Design the body that turns on a packing robot's base and carries its arm; 40 a year, indoors. Datum: centre of its underside; arm toward −x, z up.

- Waist reducer: 480 mm output, entering 5 mm; twelve M16 on 400, in four groups; 100 mm cable bore.
- Waist motor: upright at y 175, face at z 150, spigot 114.3, four M12 on 208. Its pinion's 72 mm bearing sits at z 11 to 30.
- Shoulder axis: x −430, z 355. Reducer face at y −35 (spigot 280, twelve M12 on 304); motor face at y 125.
- Link bracket: face y −332; four M16 at z 140.
- Balancer trunnion: 60 mm bush at x 310, z 325, face y −5; 9 kN.
- Stops: the arm's lug, 40 thick at 245 mm radius, meets 15 mm buffers one degree past 45° back (38 kN) and 90° forward (67 kN).

The shoulder drive peaks at 12 kN m.

Two drives at right angles, a trunnion and two stops have to keep their places to one another, so I make one grey iron casting. Its cavities run along both drive axes. In a mould of printed sand they need no core boxes, which suits forty a year.

A round floor, 55 mm thick, sits on the reducer. From it a neck leans forward to the shoulder's drum. The neck is a closed box with 28 mm walls, because the arm's weight bends it while the waist's starts and stops twist it. Its core comes out through one round hole.

The waist motor stands over two of the twelve M16 screws. Those two go down through its boss before the motor is fitted.

The stops are horns on the drum. The front one takes 67 kN, so it is 70 mm thick at the root and 60 at the tip. The rear one takes 38 kN and tapers from 60 to 25.

The part in CadQuery (millimetres):

```python
"""Turret."""

import math
import cadquery as cq

PITCH = {3: 0.5, 4: 0.7, 5: 0.8, 6: 1, 8: 1.25, 10: 1.5, 12: 1.75, 16: 2, 20: 2.5}
TAP_DRILL = {3: 2.5, 4: 3.3, 5: 4.2, 6: 5, 8: 6.8, 10: 8.5, 12: 10.2, 16: 14, 20: 17.5}
CLEARANCE = {3: 3.4, 4: 4.5, 5: 5.5, 6: 6.6, 8: 9, 10: 11, 12: 13.5, 16: 17.5, 20: 22}
HEAD = {3: 5.5, 4: 7, 5: 8.5, 6: 10, 8: 13, 10: 16, 12: 18, 16: 24, 20: 30}  # ISO 4762
DRAFT = 2  # degrees, on all castings
FIXTURE = 8  # holes that bolt the casting to the table for machining; they stay open
STOCK = 3  # left on cast faces that are machined
LEAD_IN = 1  # chamfer at the mouth of a casting's fitting bores
GAUGE = 4  # reamed holes on both sides of each arm joint: a bridge gauge in the pair sets the encoder's zero
TURRET_FLOOR = 55
TURRET_RADIUS = 272
SHOULDER_OUT, SHOULDER_UP = 430, 355  # from the turret's underside
TRUNNION = (310, 325)  # the balancer's pivot on the turret
SHOULDER_SIDE = 35
WAIST_MOTOR_Y, WAIST_MOTOR_Z = 175, 150
PINION_Z = 30
WAIST_O_RING, O_RING_GROOVE = (85, 5), (6.6, 4)  # round the pinion's passage, squeezed by a fifth
BRACKET_SIDE = 332
LEAN_RANGE = (-45, 90)
OVERRUN = 1
BUFFER = (40, 15)
STOP_RADIUS = 245
STOP_LUG = 40
HORNS = [(60, 25), (70, 60)]  # thickness at root and tip: the rear horn, and the front one, which bears the arm's weight too
BIG_GEAR = dict(flange=330, pilot=280, sunk=50, bolts=(304, 12, 12), motor=160)
WAIST_GEAR = dict(output=480, studs=(400, 12, 16))
WAIST_STUDS = [middle + step for middle in (48, 132, 228, 312) for step in (-12, 0, 12)]
BIG_SERVO = dict(flange=232, bolts=(208, 4, 12), pilot=114.3)
PINION_BEARING = (30, 72, 19)
UP, DOWN = cq.Location(), cq.Location((0, 0, 0), (1, 0, 0), 180)
FRONT, BACK = cq.Location((0, 0, 0), (1, 0, 0), 90), cq.Location((0, 0, 0), (1, 0, 0), -90)  # +z toward -y, toward +y
RIGHT, LEFT = cq.Location((0, 0, 0), (0, 1, 0), 90), cq.Location((0, 0, 0), (0, 1, 0), -90)  # +z toward +x, toward -x


def polar(radius, angle):
    return radius * math.cos(math.radians(angle)), radius * math.sin(math.radians(angle))


def lift(z):
    return cq.Location((0, 0, z))


def placed(part, at):
    return cq.Workplane(obj=part.val().moved(at))


def circle_of(pattern, at=UP, start=0):
    """Spots on a bolt circle; pattern starts with its diameter and count."""
    return [at * cq.Location((*polar(pattern[0] / 2, start + 360 * k / pattern[1]), 0)) for k in range(pattern[1])]


def grid_of(dx, dy, at=UP):
    """Spots at the corners of a rectangle; a side of 0 gives a pair."""
    return [at * cq.Location((x, y, 0)) for x in sorted({-dx / 2, dx / 2}) for y in sorted({-dy / 2, dy / 2})]


def drilled(part, spots, d, depth):
    hole = cq.Workplane().circle(d / 2).extrude(-depth).val()
    return part.cut(cq.Workplane().newObject([hole.moved(spot) for spot in spots]))


def tapped(part, spots, d, depth):
    """Blind threads, with the tap drill's run-out."""
    part = drilled(part, spots, TAP_DRILL[d], depth + 3 * PITCH[d])
    return drilled(part, spots, d, depth)


def greased(part, spots, depth):
    """Ways into a grease room, tapped for their plugs."""
    part = drilled(part, spots, TAP_DRILL[12], depth)
    return drilled(part, spots, 12, 14)


def cleared(part, spots, d, depth, sunk):
    """Clearance holes for screws of size d; sunk is the depth of their counterbores."""
    part = drilled(part, spots, CLEARANCE[d], depth)
    return drilled(part, spots, HEAD[d] + (2 if d > 6 else 1), sunk)


def bolted(part, points):
    """Fixture holes right through, along z."""
    return drilled(part, [cq.Location((x, y, 1000)) for x, y in points], FIXTURE, 2000)


def machined(part, seats):
    """Seats are (floor, size, height, fits); those that fit get a lead-in."""
    for floor, size, height, fits in seats:
        if isinstance(size, tuple):
            room = placed(cq.Workplane().box(*size, height, centered=(True, True, False)), floor)
        else:
            mouth = [(size, height - LEAD_IN), (size + 2 * LEAD_IN, height)] if fits else [(size, height)]
            room = turned((0, 0), (size, 0), *mouth, (0, height), at=floor)
        part = part.cut(room)
    return part


def grooved(part, spot, d, width, depth):
    """A ring in a face; d is that of its middle."""
    inside, outside = d - width, d + width
    return part.cut(turned((inside, 0), (outside, 0), (outside, -depth), (inside, -depth), at=spot))


def gauged(part, at, angle, radius, z):
    """A radial gauge hole about the z of at."""
    spot = at * cq.Location((0, 0, 0), (0, 0, 1), angle) * cq.Location((radius + 2, 0, z)) * RIGHT
    return drilled(part, [spot], GAUGE, 11)


def outline(corners):
    """A sketch through corners (x, y) or (x, y, radius)."""
    sketch = cq.Sketch().polygon([c[:2] for c in corners + corners[:1]])
    for x, y, radius in (c for c in corners if len(c) > 2):
        sketch = sketch.vertices(cq.selectors.NearestToPointSelector((x, y, 0))).fillet(radius).reset()
    return sketch


def turned(*steps, at=UP):
    """A solid of revolution about z through (diameter, z) or (diameter, z, chamfer)."""
    points = []
    for before, here, after in zip(steps[-1:] + steps[:-1], steps, steps[1:] + steps[:1]):
        corner = cq.Vector(here[0] / 2, here[1])
        if len(here) > 2:
            points += [corner + (cq.Vector(p[0] / 2, p[1]) - corner).normalized() * here[2] for p in (before, after)]
        else:
            points.append(corner)
    return placed(cq.Workplane("XZ").polyline(points).close().revolve(360, (0, 0, 0), (0, 1, 0)), at)


def boss(x, y, d, z0, z1, edge=3):
    """A cast round from z0 to z1, d across at the parting, z0."""
    top = d - 2 * (z1 - z0) * math.tan(math.radians(DRAFT))
    return turned((0, z0), (d, z0, edge), (top, z1, edge), (0, z1), at=cq.Location((x, y, 0)))


def slab(corners, z0, z1, parting, edge):
    """A cast prism from z0 to z1 that leans in from its outline at the parting."""
    ends = [z for z in (z0, z1) if z != parting]
    part = cq.Workplane()
    for z in ends:
        part = part.union(cq.Workplane(origin=(0, 0, parting)).placeSketch(outline(corners)).extrude(z - parting, taper=DRAFT))
    return part.edges().filter(lambda e: any(abs(e.Center().z - z) < 0.01 for z in ends)).fillet(edge)


def oblong(x0, x1, y0, y1, radius):
    return [(x0, y0, radius), (x1, y0, radius), (x1, y1, radius), (x0, y1, radius)]


def waist_studs(z, covered):
    """Spots for the waist reducer's studs at height z: those covered by the motor, or the others."""
    spots = [(*polar(WAIST_GEAR["studs"][0] / 2, a), z) for a in WAIST_STUDS]
    return [cq.Location(s) for s in spots if (math.hypot(s[0], s[1] - WAIST_MOTOR_Y) < BIG_SERVO["flange"] / 2) == covered]


def gear_seats(g, s, at):
    """In the housing of a joint: the faces and pilots for the reducer and, opposite, for its motor."""
    motor = at * lift(-g["motor"]) * DOWN
    return [(at, g["flange"] + 24, STOCK + 1, False), (at * lift(-g["sunk"] - 2), g["pilot"], g["sunk"] + 2, True),
            (motor, s["flange"] + 8, STOCK + 1, False), (motor * lift(-8), s["pilot"], 8, True)]


def gear_room(g, s, at, beyond):
    """The cored grease room between reducer and motor."""
    wall = 34
    return turned((0, beyond), (g["pilot"] - 6, beyond), (g["pilot"] - 8, -g["sunk"] + 1), (g["pilot"] - 22, -g["sunk"] + 1),
                  (g["pilot"] - 26, wall - g["motor"], 14), (s["pilot"] - 12, wall - g["motor"]),
                  (s["pilot"] - 12, -g["motor"] - beyond), (0, -g["motor"] - beyond), at=at)


def gear_holes(part, g, s, at):
    part = tapped(part, circle_of(g["bolts"], at, 180 / g["bolts"][1]), g["bolts"][2], 26)
    return tapped(part, circle_of(s["bolts"], at * lift(-g["motor"]) * DOWN, 45), s["bolts"][2], 1.5 * s["bolts"][2] + 3)


ARM_BORE = 40


def clamp_spots(bore, at=UP):
    return grid_of(0, bore + 16, at)


SHOULDER = cq.Location((-SHOULDER_OUT, 0, SHOULDER_UP)) * FRONT
SHOULDER_GEAR = SHOULDER * lift(SHOULDER_SIDE)
WAIST_MOTOR = cq.Location((0, WAIST_MOTOR_Y, WAIST_MOTOR_Z))
FAR_TRUNNION = 5
BRACKET_SPOTS = [cq.Location((x, 140, BRACKET_SIDE)) for x in (-160, -55, 55, 150)]
BRACKET_DOWELS = grid_of(210, 0, cq.Location((-2, 140, BRACKET_SIDE)))
CABLE_CLAMP, WAIST_CLAMP_SPOTS = cq.Location((-SHOULDER_OUT, 125, SHOULDER_UP + 207)), grid_of(126, 0, lift(TURRET_FLOOR))
PINION_SEAT = cq.Location((0, WAIST_MOTOR_Y, PINION_Z)) * DOWN  # a bearing carries the waist's pinion next to its mesh
WAIST_GROOVE = (cq.Location((0, WAIST_MOTOR_Y, 5)) * DOWN, sum(WAIST_O_RING), *O_RING_GROOVE)
BOSS_SUNK, FLOOR_SUNK = 20, 5
FLOOR_STUDS, BOSS_STUDS = waist_studs(TURRET_FLOOR - FLOOR_SUNK, False), waist_studs(WAIST_MOTOR_Z - BOSS_SUNK, True)
HORN_FACES = [SHOULDER * cq.Location((0, 0, 0), (0, 0, 1), 90 + lean + end * OVERRUN)
              * cq.Location((STOP_RADIUS, end * (STOP_LUG / 2 + BUFFER[1]), 57)) * facing
              for lean, end, facing in zip(LEAN_RANGE, (-1, 1), (BACK, FRONT))]
SHOULDER_PLUGS = [SHOULDER * cq.Location((-205, 0, -40)) * LEFT, CABLE_CLAMP * cq.Location((-45, -90, 0))]  # each grease room has a plug to fill it and one to vent it
WAIST_PLUGS = grid_of(60, 0, cq.Location((0, WAIST_MOTOR_Y + 126, 88)) * BACK)
TURRET_SEATS = [(DOWN, 2 * TURRET_RADIUS + 4, STOCK + 1, False), (lift(5) * DOWN, WAIST_GEAR["output"], 5, True),
                *gear_seats(BIG_GEAR, BIG_SERVO, SHOULDER_GEAR),
                (WAIST_MOTOR, BIG_SERVO["flange"] + 20, STOCK + 1, False), (WAIST_MOTOR * lift(-8), BIG_SERVO["pilot"], 8, True),
                (PINION_SEAT * lift(-8), PINION_BEARING[1], PINION_Z + 3, True),
                (FRONT * cq.Location((0, 140, BRACKET_SIDE)), (440, 84), 12, False),
                (FRONT * cq.Location((*TRUNNION, FAR_TRUNNION)), 90, 12, False),
                (FRONT * cq.Location((*TRUNNION, FAR_TRUNNION - 36)), 60, 36, True)]


def turret_skin():
    near, far = SHOULDER_SIDE + STOCK, SHOULDER_SIDE - BIG_GEAR["motor"] - STOCK
    neck = [(-255, 40), (-90, 40), (-200, 170, 200), (-240, 380), (-430, 355), (-570, 225), (-400, 150, 200)]
    foot = [(-1, -80, 17), (5, -98, 6), (20, -122, 0)]  # the blend of the neck into the floor: height, rear end, spread
    cheek = [(150, 40), (262, 40), (385, 250, 80), (385, 400, 66), (235, 400, 66), (215, 180, 150)]
    blend = [outline(oblong(-240, x, -16 - out, 96 + out, 12 + out)).moved(lift(TURRET_FLOOR + z)).wires().val() for z, x, out in foot]
    part = (
        boss(0, 0, 2 * TURRET_RADIUS, -STOCK, TURRET_FLOOR, 2)
        .union(cq.Workplane(obj=cq.Solid.makeLoft(blend)))
        .union(boss(0, WAIST_MOTOR_Y, BIG_SERVO["flange"] + 16, 8, WAIST_MOTOR_Z + STOCK, 1))
        .union(slab(oblong(-200, 200, -BRACKET_SIDE - 10, -150, 20), 14, TURRET_FLOOR - 4, 14, 4))
    )
    for side in (-1, 1):
        part = part.union(boss(side * 190, 222, 70, 14, 40))  # ears for the fixture
    # the pad of the grease plugs
    pad = cq.Workplane(origin=(0, WAIST_MOTOR_Y + 113, 64)).box(110, 26, WAIST_MOTOR_Z - 66, centered=(True, True, False))
    part = (
        part.union(pad)
        .union(slab(oblong(-196, 196, -BRACKET_SIDE - 8, -BRACKET_SIDE + 46, 12), 40, 165, 40, 5))
        .union(turned((0, near), (346, near), (350, near - 12), (410, near - 12, 8), (410, -60), (330, far + 16, 10),
                      (238, far + 14), (236, far), (0, far), at=SHOULDER))
        .union(placed(slab(neck, -98, 18, -40, 12), FRONT))
        .union(placed(slab(cheek, -50, FAR_TRUNNION - 3, -24, 6), FRONT))
        .union(placed(boss(*TRUNNION, 84, -30, FAR_TRUNNION + STOCK, 1), FRONT))
    )
    for face, end, (root, tip) in zip(HORN_FACES, (1, -1), HORNS):
        profile = outline([(-68, 0), (24, 0, 3), (24, -tip, 8), (-72, -root)])
        horn = cq.Workplane(origin=(0, 0, -66)).placeSketch(profile).extrude(2 * 66)
        part = part.union(placed(horn, face * cq.Location((0, 45 * end, 0)) * FRONT))
    # the pad for the cables' clamp
    return part.union(placed(cq.Workplane().box(130, 20, 180), SHOULDER * cq.Location((0, 197, -75))))


def turret_rooms(beyond):
    low, high = -STOCK - beyond, WAIST_MOTOR_Z + STOCK + beyond
    barrel = turned((0, -20), (374, -20, 8), (374, -54), (310, -94), (0, -94), at=SHOULDER)
    belly = turned((0, low), (62, low), (62, 27), (80, 36), (184, 36, 10), (184, 112, 10), (100, 112), (100, high), (0, high),
                   at=cq.Location((0, WAIST_MOTOR_Y, 0)))  # its cone leads the bearing in
    for stud in BOSS_STUDS:
        x, y, _ = stud.toTuple()[0]
        belly = belly.cut(core_pin(x, y, 50, 30, 120))
    # The neck is a closed box with walls of 28 mm; its core comes out by one round hole
    neck = slab([(-215, 50, 30), (-136, 50, 12), (-232, 162, 40), (-250, 215, 12), (-338, 148, 12)], -70, -10, -40, 6)
    neck = neck.union(core_pin(-266, 146, 40, -98 - beyond, -60))
    return [gear_room(BIG_GEAR, BIG_SERVO, SHOULDER_GEAR, STOCK + beyond), barrel, belly, core_pin(0, 0, 100, low, high), placed(neck, FRONT)]


TURRET_BOLTS = [(side * x, y) for side in (-1, 1) for x, y in ((175, -260), (135, -260), (205, 222), (188, 238))] + [(-SHOULDER_OUT + x, 148) for x in (-45, 45)]


def core_pin(x, y, d, z0, z1):
    return turned((0, z0), (d, z0), (d, z1), (0, z1), at=cq.Location((x, y, 0)))


part = turret_skin()
for room in turret_rooms(1):
    part = part.cut(room)
part = machined(part, TURRET_SEATS)
part = grooved(part, *WAIST_GROOVE)
part = bolted(part, TURRET_BOLTS)
part = gear_holes(part, BIG_GEAR, BIG_SERVO, SHOULDER_GEAR)
for studs in (FLOOR_STUDS, BOSS_STUDS):
    part = cleared(part, [s * lift(BOSS_SUNK) for s in studs], 16, studs[0].toTuple()[0][2] + BOSS_SUNK, BOSS_SUNK)
part = tapped(part, circle_of(BIG_SERVO["bolts"], WAIST_MOTOR, 45), 12, 21)
part = tapped(part, [FRONT * s for s in BRACKET_SPOTS], 16, 30)
part = drilled(part, [FRONT * s for s in BRACKET_DOWELS], 10, 17)
part = drilled(part, clamp_spots(ARM_BORE, CABLE_CLAMP), 6, 20)
part = tapped(part, WAIST_CLAMP_SPOTS, 6, 14)
part = tapped(part, HORN_FACES, 10, 20)
part = gauged(part, UP, 0, TURRET_RADIUS - 1, 20)
part = gauged(part, SHOULDER, 215, 205, 5)
part = greased(part, SHOULDER_PLUGS, 30)
part = greased(part, WAIST_PLUGS, 44)

result = part
```
